At the tail of a quadcopter, one part holds the radio receiver and all the antennas. It sits between two decks, 20 mm apart. Datum: midway between the two rear posts, on the lower deck; x forward, mm.

- Posts at y ±16: hexagons, 4.7 across flats, 5.4 across corners.
- The upper deck ends at x -3.5, with a V notch about 23 wide there and 10 deep.
- Receiver: 18 x 18, put in and taken out by hand, with a lead going forward.
- Video antenna: 4 mm stem, pointing back and upward; its lead is already fitted with a plug.
- Two receiver antennas in 3 mm tubes, spread to left and right and upward.
- Propellers, 130 across, turn about (8, ±90); keep 4 clear.
- Nothing may shake loose, and the antennas should bend in a crash, not break.
- 1,000 a year; outdoors.

TPU lets every joint be a stretch fit and gives way in a crash. The part is injection moulded, with slides at front and rear; the two slanted tube bores are drilled afterwards.

Sleeves with 4.9 mm bores stretch over the 5.4 mm corners of the posts. The body is 20.2 mm high, so the decks squeeze it. The sleeves' outer sides, at y 20, stay 5.4 mm from the propellers.

The receiver sits in a tray sloped at 27 degrees. Its pocket is 18.6 mm square and 7 mm deep, and eight ribs, 17.6 mm apart, grip the 18 mm case. A 4 mm hole and a tunnel take its lead forward.

The video socket rises through the upper deck's notch. It has a 3.6 mm bore for the 4 mm stem and a 2.2 mm slit, through which the lead drops in. The side tubes grip with 2.8 mm bores. Some sections are thick and may show sinks.

CAD program (build123d, mm):

```python
"""Tail mount."""

import math
from build123d import *

SHORT_POST = 20
REAR_POST_AT = (-75.5, 16)
TAIL_H = SHORT_POST + 0.2  # the plates squeeze it
SLEEVE_D, SLEEVE_BORE, SLEEVE_LEAD = 8, 4.9, 0.5  # stretched over the posts, which are 5.4 across their corners
SLEEVE_WINDOW, SLEEVE_WINDOW_Y = [(-2.3, 5.2), (4.5, 4), (4.5, 17.5), (-2.3, 12.6)], 1.2  # it opens the sleeve's outer side
TAIL_WALL = [(-4.5, 0, 0), (-4.5, 8, 3), (0, 13, 0), (-2.7, 18.6, 0), (-8.5, 10.7, 0), (-8.5, 0, 0)]
TRAY_W, TRAY_POCKET, TRAY_DEPTH, TRAY_SLOPE = 22, 18.6, 7, 27  # takes an 18 x 18 satellite receiver
TRAY_LIP_AT, TRAY_HEEL_AT, TRAY_ROOT_AT = (-33.6, 8.5), (-28.5, 0), (-8, 3.5)
TRAY_FACET = 1.1  # each side leans in so far at the heel, below a crease from the lip to the root
TRAY_GRIP, TRAY_RIB_D, TRAY_RIB_PITCH = 17.6, 1.6, 11  # eight round ribs, so far apart, grip the receiver
TRAY_HOLLOW, TRAY_HOLLOW_W = [(-26, 0), (-26, 2.3), (-8.5, 11.2), (-8.5, 0)], 16  # cores it out from below
TUNNEL, TUNNEL_END = [(4.5, 0), (4.5, 2), (0, 6.5), (-4.5, 2), (-4.5, 0)], -11  # way for the leads
TRAY_LEAD_X, TRAY_LEAD_D = -21, 4  # for the receiver's lead
LEAD_BAY_AT, LEAD_BAY = (-10, 0, 15), (10, 14.5, 5)  # where the antenna leads gather
SOCKET_AT, SOCKET_SLOPE, SOCKET_L = (-4, 19), 28, 13.6
SOCKET_D, SOCKET_BORE, SOCKET_SLIT, SOCKET_LIP_D, SOCKET_LIP_L = 7.4, 3.6, 2.2, 9, 1.6  # grips a 4 mm antenna stem
HOOD_L, HOOD_WALL = 7.5, 1.4
HOOD_MOUTH, HOOD_NECK = [(7.5, -5), (7.5, 1), (2.8, 7.2)], [(5.4, -5), (5.4, 0.5), (2.2, 4.4)]
TUBE_END, TUBE_WAY, TUBE_L, TUBE_D, TUBE_BORE = (-11.3, 12, 22.2), (-0.35, 0.65, 0.68), 10, 6.8, 2.8  # grips a 3 mm or 1/8 inch antenna tube
TUBE_DEPTH, ANTENNA_LEAD = 12, 0.5  # each bore opens into the lead bay


def mirrored(half):
    """The whole of an outline that is symmetric about the centre line."""
    half = [c for c in half if c[1] or c[2]]
    return half + [(x, -y, r) for x, y, r in reversed(half) if y]


def pair(*places):
    return [(x, side * y) for x, y in places for side in (1, -1)]


def shape(corners):
    """The face inside an outline of rounded corners."""
    with BuildSketch(mode=Mode.PRIVATE) as sketch:
        with BuildLine():
            FilletPolyline([c[:2] for c in corners], radius=[c[2] for c in corners], close=True)
        make_face()
    face = sketch.sketch.face()
    return face if face.normal_at().Z > 0 else -face


def tail_planes():
    """The tray's mouth from its lip, the socket's root, and the mouths of the two tubes."""
    tray = Plane((TRAY_LIP_AT[0], 0, TRAY_LIP_AT[1]), x_dir=(1, 0, 0), z_dir=(0, 0, 1)).rotated((0, -TRAY_SLOPE, 0))
    socket = Plane((SOCKET_AT[0], 0, SOCKET_AT[1]), x_dir=(0, -1, 0), z_dir=Vector(-1, 0, 0).rotate(Axis.Y, SOCKET_SLOPE))
    tubes = [Plane(Vector(TUBE_END[0], side * TUBE_END[1], TUBE_END[2]), z_dir=(TUBE_WAY[0], side * TUBE_WAY[1], TUBE_WAY[2]))
             for side in (1, -1)]
    return tray, socket, tubes


def hood(half, wall=0):
    return [(y - wall, z - math.copysign(wall, z)) for y, z in half] + [(wall - y, z - math.copysign(wall, z)) for y, z in reversed(half)]


def hood_room():
    """The inside of the hood, and the bay under it where the antenna leads gather."""
    socket = tail_planes()[1]
    with BuildPart(mode=Mode.PRIVATE) as room:
        with BuildSketch(socket.offset(-2)):
            Polygon(*hood(HOOD_MOUTH, HOOD_WALL), align=None)
        with BuildSketch(socket.offset(HOOD_L - 2)):
            Polygon(*hood(HOOD_NECK, HOOD_WALL), align=None)
        loft()
        with Locations(LEAD_BAY_AT):
            Box(*LEAD_BAY, align=(Align.MIN, Align.CENTER, Align.CENTER))
    return room.part


drilled = True

post_y, (lip_x, lip_z), (tray, socket, tubes) = REAR_POST_AT[1], TRAY_LIP_AT, tail_planes()
tray_top_x = lip_x + (TAIL_H - lip_z) / math.tan(math.radians(TRAY_SLOPE))
lip, heel, root = [Vector(x, TRAY_W / 2 - lean, z) for (x, z), lean in ((TRAY_LIP_AT, 0), (TRAY_HEEL_AT, TRAY_FACET), (TRAY_ROOT_AT, 0))]
facet = Plane(lip, z_dir=(root - lip).cross(heel - lip))
with BuildPart(mode=Mode.PRIVATE) as box:
    with BuildSketch(Plane.XZ):
        Polygon(TRAY_HEEL_AT, TRAY_ROOT_AT, (TRAY_ROOT_AT[0], TAIL_H), (tray_top_x, TAIL_H), TRAY_LIP_AT, align=None)
    extrude(amount=-TRAY_W / 2)
    split(bisect_by=facet, keep=Keep.BOTTOM)
    mirror(about=Plane.XZ)
with BuildPart(mode=Mode.PRIVATE) as rib:
    Cylinder(TRAY_RIB_D / 2, TRAY_DEPTH - 0.3, align=(Align.CENTER, Align.CENTER, Align.MIN))
    chamfer(rib.edges().sort_by(Axis.Z)[-1], 0.6)
with BuildPart() as tail:
    with BuildSketch():
        add(shape(mirrored(TAIL_WALL)))
        with Locations(*pair((0, post_y))):
            Circle(SLEEVE_D / 2)
    extrude(amount=TAIL_H)
    add(box.part)
    with BuildSketch(tray):
        with Locations((TRAY_W / 2, 0)):
            RectangleRounded(TRAY_POCKET, TRAY_POCKET, 0.6)
    extrude(amount=-TRAY_DEPTH, mode=Mode.SUBTRACT)
    with Locations(tray.location * Pos(TRAY_W / 2, 0, -TRAY_DEPTH)):
        with PolarLocations((TRAY_GRIP + TRAY_RIB_D) / 2, 4):
            with GridLocations(0, TRAY_RIB_PITCH, 1, 2):
                add(rib.part)
    with BuildSketch(Plane.XZ):
        Polygon(*TRAY_HOLLOW, align=None)
    extrude(amount=TRAY_HOLLOW_W / 2, both=True, mode=Mode.SUBTRACT)
    with Locations((TRAY_LEAD_X, 0, lip_z + 1)):
        Hole(TRAY_LEAD_D / 2, lip_z)

    # Video antenna socket: a hood over the plug, a neck and a lip, slit so that the lead drops in
    with BuildSketch(socket):
        Polygon(*hood(HOOD_MOUTH), align=None)
    with BuildSketch(socket.offset(HOOD_L)):
        Polygon(*hood(HOOD_NECK), align=None)
    loft()
    with BuildSketch(socket):
        Circle(SOCKET_D / 2)
    extrude(amount=SOCKET_L)
    with BuildSketch(socket.offset(SOCKET_L - 2 * SOCKET_LIP_L)):
        Circle(SOCKET_D / 2 - 0.1)
    with BuildSketch(socket.offset(SOCKET_L - SOCKET_LIP_L / 2)):
        Circle(SOCKET_LIP_D / 2)
    with BuildSketch(socket.offset(SOCKET_L)):
        Circle(SOCKET_LIP_D / 2)
    loft(ruled=True)
    for tube in tubes:
        with BuildSketch(tube):
            Circle(TUBE_D / 2)
        extrude(amount=-TUBE_L)
    add(hood_room(), mode=Mode.SUBTRACT)
    with BuildSketch(socket):
        Rectangle(SOCKET_SLIT, SOCKET_LIP_D, align=(Align.CENTER, Align.MIN))
    extrude(amount=SOCKET_L, mode=Mode.SUBTRACT)
    with Locations(socket.offset(SOCKET_L)):
        CounterSinkHole(SOCKET_BORE / 2, SOCKET_BORE / 2 + ANTENNA_LEAD, SOCKET_L, 60)
    if drilled:
        with Locations(*tubes):
            CounterSinkHole(TUBE_BORE / 2, TUBE_BORE / 2 + ANTENNA_LEAD, TUBE_DEPTH, 90)

    with Locations(Rotation(180, 0, 0)):
        with Locations(*pair((0, post_y))):
            CounterSinkHole(SLEEVE_BORE / 2, SLEEVE_BORE / 2 + SLEEVE_LEAD, TAIL_H, 60)
    for side in 1, -1:
        with BuildSketch(Plane.XZ.offset(-side * (post_y + SLEEVE_WINDOW_Y))):
            Polygon(*SLEEVE_WINDOW, align=None)
        extrude(amount=SLEEVE_D, dir=(0, side, 0), mode=Mode.SUBTRACT)
    with BuildSketch(Plane.YZ):
        Polygon(*TUNNEL, align=None)
    extrude(amount=TUNNEL_END, mode=Mode.SUBTRACT)

result = tail.part
```
